The carbon hub of a propeller must not be crushed by its screws. Design a plate to go on each face of the hub, between it and the motor on one side and the screw heads on the other.

The hub is 72 mm long and 30 mm wide with round ends, and 16 mm thick. On its axis the motor has a pilot pin of 6 mm, and round that four M3 screws on a 20 mm circle, at 45° to the hub's length. The motor's face is 30 mm across.

The largest motor pulls with 185 N and turns with 7.6 N m at its peak. Balance matters at up to 7,500 rpm, so the plate must be symmetrical. It works outdoors in rain. With five propellers per aircraft and two plates each, we need 400 a year.

Peak torque of 7.6 N m on four screws at 10 mm radius is 190 N at each screw. Friction between clamped faces should carry that, so the clamping has to spread over the hub and not sit under four small heads.

The plate covers the whole hub: 74 × 34 mm with round ends, 1 mm over at each end and 2 mm at each side. It is 3 mm of 6061-T6. That does not carry the clamping out to the plate's ends: at the usual 30° it spreads from a 5.7 mm button head to a circle of about 9 mm, still inside the 30 mm motor face. This is what spares the carbon: with friction at 0.15, 190 N takes 1,270 N of clamping at each screw, which presses on the hub with 22 MPa, against 77 MPa under the bare head.

The centre hole is 6.2 mm and centres it on the pilot. The four screw holes are 3.4 mm, so only the pilot locates. Both axes are axes of symmetry: the plate is balanced, and it fits either way up and on either face.

A flat outline with five holes is quick to cut by laser. It is then deburred, so that no edge bites the carbon, and anodised black.

The model, in OpenSCAD:

```openscad
// Hub plate.

$fn = 96;

CLEAR_M3 = 3.4;  // clearance hole of a metric screw
HUB_PCD = 20;
PILOT = 6;
HUB_PLATE = [74, 34, 3];

eps = 0.01;

// Four holes on a circle, square to the axes.
function pattern(pcd) =
    [for (p = [[1, 1], [-1, 1], [-1, -1], [1, -1]]) p * pcd / sqrt(8)];

module slot_overall(length, width) {
    hull()
        for (x = [-1, 1])
            translate([x * (length - width) / 2, 0])
                circle(d = width);
}

// Outline of a propeller hub: four M3 on a 20 circle round a pilot of 6.
module hub_face(size) {
    difference() {
        slot_overall(size[0], size[1]);
        circle(r = PILOT / 2 + 0.1);
        for (p = pattern(HUB_PCD))
            translate(p)
                circle(d = CLEAR_M3);
    }
}

linear_extrude(HUB_PLATE[2])
    hub_face(HUB_PLATE);
```
